This piece closes the bottom of an 80 mm hydraulic cylinder and joins it to its hinge eye. Datum is the end face of the barrel, which is 90 mm outside and 80 mm inside.

- Below: the eye, a steel cylinder 70 mm in diameter and 60 mm wide, lying across, its axis 55 mm from the datum.
- Inside: the piston must stop 30 mm above the datum. Its face has a 34 mm recess in the middle.
- An oil hole of 12 mm enters the barrel's wall 20 mm above the datum and must stay open with the piston down.

At 250 bar the cylinder pushes 126 kN and pulls 77 kN. Two per machine, 60 a year.

Barrel and eye are both steel and both get welded on, so the cap is one piece of S355 turned from bar. Between the eye's surface and the barrel's end there are 55 − 35 = 20 mm, which sets the thickness of the base.

A spigot of 79.6 mm enters the bore by 8 mm and centres the barrel for welding. Above it the diameter drops to 60 mm and runs on to 30 mm, where the piston lands. That leaves a ring of 10 mm round the stop, so oil from the hole at 20 mm reaches the piston even when it is fully down.

The landing face, from the recess at 34 mm to the chamfer at 58 mm, has 1,734 mm², so 77 kN presses it with 44 MPa. The outside tapers from 89 mm to 78 mm toward the eye.

The shoulder is the groove for the barrel's weld. The barrel's 5 mm wall ends square, and on a flush shoulder the seam couldn't be relied on to reach the root, yet it bears the full 126 kN when the piston runs against the far end. So the shoulder has a 45° bevel from 82 mm diameter outward. That leaves a land of 1 mm under the barrel, which the first run melts through to the spigot, and meets the taper 3.5 mm below the datum.

The part in FreeCAD (millimetres):

```python
"""Cap 80. z = 0 is the face toward the eye; the datum, the barrel's end face, is at z = 20."""

import FreeCAD as App
import Part
from FreeCAD import Vector

CAP_T = 20
CAP_STOP = 30
BARREL = {90: 110, 80: 90, 50: 60}


def turned(*profile):
    """A piece of revolution about z, from its half section as (diameter, z)."""
    points = [Vector(d / 2, 0, z) for d, z in profile]
    face = Part.Face(Part.makePolygon(points + points[:1]))
    return face.revolve(Vector(0, 0, 0), Vector(0, 0, 1), 360)


bore = 80

outside, spigot, stop = BARREL[bore], bore - 0.4, bore - 20
root, rim = bore + 2, outside - 1  # the groove for the barrel's weld is a bevel of 45 degrees between these diameters

result = turned((0, 0), (bore - 2, 0), (rim, CAP_T - (rim - root) / 2), (root, CAP_T), (spigot, CAP_T), (spigot, CAP_T + 7), (spigot - 2, CAP_T + 8), (stop, CAP_T + 8),
                (stop, CAP_T + CAP_STOP - 1), (stop - 2, CAP_T + CAP_STOP), (0, CAP_T + CAP_STOP))
Part.show(result)
```
